The walls of a two-drawer tool cabinet hang between two hangers whose faces are 660 mm apart, with a stop 420 mm behind the cabinet's front and bench ribs 264.5 mm above its underside. Drawers on slides need a clear front opening 600 mm wide. A floor pan (underside at 0) and a roof pan (top at 258.2 mm) fit inside with 15 mm flanges against the walls; the roof goes in last and closes the box. A sill with its top at 32 mm and a lock rail with its top at 257 mm cross the front. M8 nuts for the hangers sit in each side 131.5 mm up, 35 mm either way from mid-depth. A lock guide is riveted to the back, 43 mm either way from the middle, 9.1 and 249.1 mm up. Each side carries 350 N and, with both loaded drawers pulled out 330 mm, 115 N m. Damp garage; 1,000 a year.

Back, sides and front stiles are one strip of 1.2 mm DC01 with six bends, so there is no corner seam to weld and square up. It is laser cut and folded, stiles first, then the rear corners, and powder coated as part of the welded cabinet.

Each stile is 30 mm wide, which leaves the 600 mm opening, and turns 30 mm back inside. That stiffens the open front edge. The stiles stand on the sill and slope down to the lock rail at the top. The lower edge starts 2.4 mm up, above the bend of the floor pan.

Once the roof is on, its flanges are hard to reach with electrodes through the front. So 16 holes of 6 mm, 249 mm up, let them be plug welded from outside and dressed flush. Holes of 10.5 mm in the sides centre the collars of M8 weld nuts.

CAD program (OpenSCAD, mm):

```openscad
// Cabinet shell. Back and sides in one, folded in at the front to form the stiles.

$fn = 96;

LIGHT = 1.2;
RIVET_HOLE = 4.3;
WELD_NUT_HOLE = 10.5;
CAB_W = 660;
CAB_D = 420;
CAB_H = 263;
STILE = 30;
RAIL = 32;
RAIL_Z = 257;
OPENING = CAB_W - 2 * STILE;
ROOF_Z = RAIL_Z + LIGHT;
WELD_HOLE = 6;
WELD_Z = 249;  // plug welds into the roof's flanges
SIDE_WELDS = [-385 : 80 : -STILE];
BACK_WELDS = [-280, -200, -120, 120, 200, 280];
HANGER_BOLTS = [-35, 35];
GUIDE_RIVETS = [86, 240];

outer = CAB_W / 2;
inner = OPENING / 2;
bend = 2 * LIGHT;
eps = 0.01;

// The space within the folded sheet's outer face, drawn in by inset, with the bends rounded.
// front is where it ends between the stiles.
module block(inset, front) {
    r = bend - inset;
    half = [
        [front, inner + inset],
        [-inset, inner + inset],
        [-inset, outer - inset],
        [-CAB_D + inset, outer - inset],
    ];
    offset(r = r) offset(delta = -r)
        polygon(concat(half, [for (i = [3 : -1 : 0]) [half[i].x, -half[i].y]]));
}

module sheet() {
    translate([0, 0, bend])
        linear_extrude(CAB_H - bend)
            difference() {
                block(0, -STILE - eps);
                block(LIGHT, -STILE);
            }
}

// the stiles slope down to the lock rail and stand on the sill
module slope() {
    translate([-STILE - eps, 0, 0])
        rotate([90, 0, 90])
            linear_extrude(STILE + 2 * eps)
                polygon([
                    [-outer + bend, CAB_H + eps],
                    [-outer + bend, CAB_H],
                    [-inner - bend, RAIL_Z],
                    [inner + bend, RAIL_Z],
                    [outer - bend, CAB_H],
                    [outer - bend, CAB_H + eps],
                ]);
}

module sill() {
    translate([-STILE - eps, -outer + bend, -RAIL])
        cube([STILE + 2 * eps, CAB_W - 2 * bend, 2 * RAIL]);
    cube([2 * bend, CAB_W + 2 * eps, 2 * RAIL], center = true);
}

// through both sides, at [x, z]
module side_hole(x, z, d) {
    translate([x, 0, z])
        rotate([90, 0, 0])
            cylinder(d = d, h = CAB_W + 2 * eps, center = true);
}

// through the back, at [y, z]
module back_hole(y, z, d) {
    translate([-CAB_D - eps, y, z])
        rotate([0, 90, 0])
            cylinder(d = d, h = CAB_D);
}

difference() {
    sheet();
    slope();
    sill();

    // hanger holes
    for (u = HANGER_BOLTS)
        side_hole(u - CAB_D / 2, CAB_H / 2, WELD_NUT_HOLE);

    // guide holes
    for (i = [-1, 1], j = [-1, 1])
        back_hole(i * GUIDE_RIVETS[0] / 2, ROOF_Z / 2 + j * GUIDE_RIVETS[1] / 2, RIVET_HOLE);

    // welded shut from outside and dressed flush
    for (u = SIDE_WELDS)
        side_hole(u, WELD_Z, WELD_HOLE);
    for (u = BACK_WELDS)
        back_hole(u, WELD_Z, WELD_HOLE);
}
```
